To go astern, a jet boat drops a scoop behind its steering nozzle and turns the jet forward. Please design that scoop.

Datum is the middle of its cross pivot, on the jet's centreline, 96 mm above the keel line. This centreline drops 3° toward aft; aft and up are measured along it and square to it. Nothing may hang lower than the keel. Two bracket arms, 208 mm apart over their outer faces, carry 10 mm shoulder screws. The scoop turns on these outside the arms, in bushes that need a 14 mm bore 8 mm long and have a 3.5 mm flange with 0.25 mm play.

The nozzle ends 32 mm aft of the pivot, has a 90 mm bore and steers 22° each way. The scoop swings 85°. A link drives it by an M8 screw, 47 mm aft and 52 mm up when lowered, seated 121.75 mm to one side.

The jet's thrust before it is turned is 0.64 kN; the link gives 1.6 kN. Provide an M6 thread for a zinc anode. Sea water, 50 a year.

The curved scoop and its two cheeks are one investment casting in A356, painted, with the pivot bores reamed in line.

The scoop is an arc of 62 mm inside radius and 5 mm wall. Its centre lies 68 mm aft and 16 mm below the pivot. The top edge stands 46 mm above the jet's centre, just over the nozzle's 45 mm radius, so the whole jet is caught. The lower lip sends it forward, 15° downward. That costs 0.64 kN × 95 mm = 61 N m about the pivot. With the jet's 3° drop, the lip hangs about 85 mm below the pivot, clear of the keel line.

The cheeks' inner faces stand 107.75 mm from the middle: 104 for the arm, 3.5 for the flange and 0.25 for play. This also clears the nozzle at full lock. They are 8 mm thick to back the bushes. A boss 6 mm high brings the link's screw out to its seat, and the other cheek is tapped for the anode. A 3 mm fillet joins scoop and cheeks.

The part in OpenSCAD (millimetres):

```openscad
/* Bucket. */

$fn = 96;

BUCKET_ARM = 70;
BUCKET_RANGE = 85;
CRANK_BOSS = 6;
YOKE_HALF = 104;

// aft and up from the pivot when lowered
SCOOP_CENTRE = [68, -16];
SCOOP_R = 62;
SCOOP_T = 5;
SCOOP_ARC = [-75, 90];

// every pivot: an ISO 7379 screw 10 x 12 in a flanged bush
BUSH_D = 14;
BUSH_FLANGE = 3.5;
MEMBER_T = 8;
PLAY = 0.25;

STAND_OFF = PLAY + BUSH_FLANGE;  // from a pivot's seat to the member that turns on it
CHEEK_X = YOKE_HALF + STAND_OFF;
CRANK = BUCKET_ARM * [cos(90 - BUCKET_RANGE / 2), sin(90 - BUCKET_RANGE / 2)];
CRANK_SEAT = [CRANK[0], CRANK[1], CHEEK_X + MEMBER_T + CRANK_BOSS];

low = SCOOP_ARC[0];
high = SCOOP_ARC[1];
outer = SCOOP_R + SCOOP_T;
FILLET = 3;
STEP = 1.25;  // degrees per facet of the scoop
eps = 0.01;

function on_scoop(radius, angle) = SCOOP_CENTRE + radius * [cos(angle), sin(angle)];

module cheek() {
    top = on_scoop(outer, high - 35);
    heel = on_scoop(SCOOP_R - 3, low - 12);
    hull() {
        polygon(concat([heel], [for (a = [low:STEP:high - 35]) on_scoop(outer, a)]));
        // rounds the two corners beyond the scoop
        offset(r = 13) offset(delta = -13)
            polygon([top, CRANK + [-1, 19], [-23, 1], heel]);
    }
}

module scoop() {
    polygon(concat(
        [for (a = [low:STEP:high]) on_scoop(outer, a)],
        [for (a = [high:-STEP:low]) on_scoop(SCOOP_R, a)]
    ));
}

// Fillet between the inside of the scoop and the upper cheek
module scoop_fillet() {
    translate(SCOOP_CENTRE)
        rotate(low)
            rotate_extrude(angle = high - low, $fn = 360 / STEP)
                translate([SCOOP_R - FILLET, CHEEK_X - FILLET])
                    difference() {
                        square(FILLET + eps);
                        circle(FILLET);
                    }
}

module bucket_body() {
    linear_extrude(2 * CHEEK_X, center = true) scoop();
    for (side = [0, 1])  // starboard, port
        mirror([0, 0, side]) {
            translate([0, 0, CHEEK_X]) linear_extrude(MEMBER_T) cheek();
            scoop_fillet();
        }
    translate(CRANK_SEAT - [0, 0, CRANK_BOSS + 1])
        cylinder(d = 18, h = CRANK_BOSS + 1);
}

difference() {
    bucket_body();
    cylinder(d = BUSH_D, h = 240, center = true);
    translate(CRANK_SEAT - [0, 0, 14 + eps])
        cylinder(d = 8, h = 14 + 2 * eps);  // M8
    translate([SCOOP_CENTRE[0], SCOOP_CENTRE[1], -CHEEK_X - MEMBER_T - eps])
        cylinder(d = 6, h = MEMBER_T + 2 * eps);  // M6
}
```
